At the outer end of each spray boom on a drone, this part hangs the last nozzle from a 16 mm tube and ends the hose line, which runs 18 mm below the tube's axis and has a 6 mm bore. An anti-drip valve with an M12 x 1.5 union nut, 8 mm of thread, is screwed on from below and seals at 38 mm under the tube's axis; the line holds crop chemical at up to 4 bar, and the nozzle must keep its aim yet be adjustable along the tube. We need 600 a year, and another 600 bodies for places where the hose runs on to a further nozzle, with little money for tools.

One mould should make both kinds, so this body has a hose barb on each side, and only the pins that form the hose's way differ. Here they stop short of each other and leave a wall 2.6 mm thick just beyond the stem's bore, which closes the line. The outer barb stays blind.

A slit collar, 14 mm wide with a 16.1 mm bore, grips the tube when an M3 screw pulls its ears together. Loosened, it slides and turns. A ribbed web joins it to the hose tee.

The way through is 4 mm in a barb with a 6 mm neck, so 4 bar gives only about 1 MPa in the wall. The stem below is 12 mm across for the union nut, with a 6 mm bore.

Acetal stands water and most sprays, and it is springy enough for the collar. The bores for tube, hose and stem are straight and drawn by slides.

The part in build123d (millimetres):

```python
"""End nozzle body."""

from build123d import *

UP = (Align.CENTER, Align.CENTER, Align.MIN)
ALONG_X = Rot(0, 90, 0)  # lays a piece's z along +x
ALONG_Y = Rot(-90, 0, 0)  # lays a piece's z along +y
LEAD_IN = 0.4
BOOM_D = 16
HOSE_DROP = 18
HOSE_BORE = 6
COLLAR_D, COLLAR_W, COLLAR_SLIT, COLLAR_EAR_T, COLLAR_BOLT_Z = 22, 14, 2.4, 2.8, 14.5
TEE_D, TEE_HALF, BARB_D, BARB_L, WAY_D = 11, 11, 6.4, 12, 4
END_WALL = (2.8, 5.4)  # the outer nozzles' bodies are closed on their far side
STEM_D = 12
STEM_BORE = 6
STEM_END = -38
CLEARANCE = {2.5: 2.9, 3: 3.4, 4: 4.5, 5: 5.5}


def turned(profile, plane=Plane.XZ):
    """A solid of revolution about z from (radius, height) points."""
    with BuildPart() as solid:
        with BuildSketch(plane):
            Polygon(*profile, align=None)
        revolve(axis=Axis.Z)
    return solid.part


def nozzle_cores(wall=(0, 0)):
    """What the mould's slides form, with the way that each one draws; the two pins of the hose's way end at a wall between them."""
    hose, reach = Pos(0, 0, -HOSE_DROP) * ALONG_X, TEE_HALF + BARB_L
    with BuildPart() as collar:
        with Locations(ALONG_X):
            Cylinder(BOOM_D / 2 + 0.05, 3 * COLLAR_W)
        Box(3 * COLLAR_W, COLLAR_SLIT, COLLAR_BOLT_Z + 8, align=UP)
    ways = [turned([(0, x), (WAY_D / 2 - 0.3, x), (WAY_D / 2, way * reach), (0, way * reach)]).moved(hose) for way, x in ((1, wall[1]), (-1, wall[0]))]
    stem = turned([(0, -HOSE_DROP), (STEM_BORE / 2 - 0.3, -HOSE_DROP), (STEM_BORE / 2, STEM_END), (0, STEM_END)])
    return [(collar.part, "+X"), (ways[0], "+X"), (ways[1], "-X"), (stem, "-Z")]


wall = END_WALL

reach = TEE_HALF + BARB_L
half = [(TEE_D / 2, TEE_HALF - 0.3), (HOSE_BORE / 2, TEE_HALF), (HOSE_BORE / 2, reach - 4.2), (BARB_D / 2 + 0.2, reach - 4), (HOSE_BORE / 2 - 0.1, reach), (0, reach)]
with BuildPart() as body:
    with Locations(ALONG_X):  # slit collar on the boom
        add(turned([(0, -COLLAR_W / 2), (BOOM_D / 2, -COLLAR_W / 2), (COLLAR_D / 2, 0.3 - COLLAR_W / 2), (COLLAR_D / 2, COLLAR_W / 2 - 0.3), (BOOM_D / 2, COLLAR_W / 2), (0, COLLAR_W / 2)]))
    with BuildSketch(Plane.XZ):
        with Locations((0, COLLAR_BOLT_Z - 4)):
            SlotCenterToCenter(8, 9, rotation=90)
    extrude(amount=COLLAR_SLIT / 2 + COLLAR_EAR_T, both=True, taper=2)
    with Locations(Pos(0, 0, -HOSE_DROP) * ALONG_X):  # hose tee with a barb at each end
        add(turned([(r, -z) for r, z in half[::-1]] + half))
    for xs, length, width in (((0,), COLLAR_W - 2, 3), ((-5.2, 5.2), 2.4, 8.4)):  # web from the collar to the tee, and a rib at each end of it
        with BuildSketch(Plane.XZ.shift_origin((0, 0, -BOOM_D / 2 - 1))):
            with Locations(*[(x, 0) for x in xs]):
                Rectangle(length, HOSE_DROP - BOOM_D / 2 - 3, align=(Align.CENTER, Align.MAX))
        extrude(amount=width / 2, both=True, taper=1)
    add(turned([(0, -HOSE_DROP), (TEE_D / 2 - 0.5, -HOSE_DROP), (STEM_D / 2, -HOSE_DROP - 6), (STEM_D / 2, STEM_END + LEAD_IN), (STEM_D / 2 - LEAD_IN, STEM_END), (0, STEM_END)]))  # M12 x 1.5
    for core, _ in nozzle_cores(wall):
        add(core, mode=Mode.SUBTRACT)
    with Locations(Pos(0, 0, COLLAR_BOLT_Z) * ALONG_Y):
        Cylinder(CLEARANCE[3] / 2, COLLAR_D, mode=Mode.SUBTRACT)

result = body.part
```
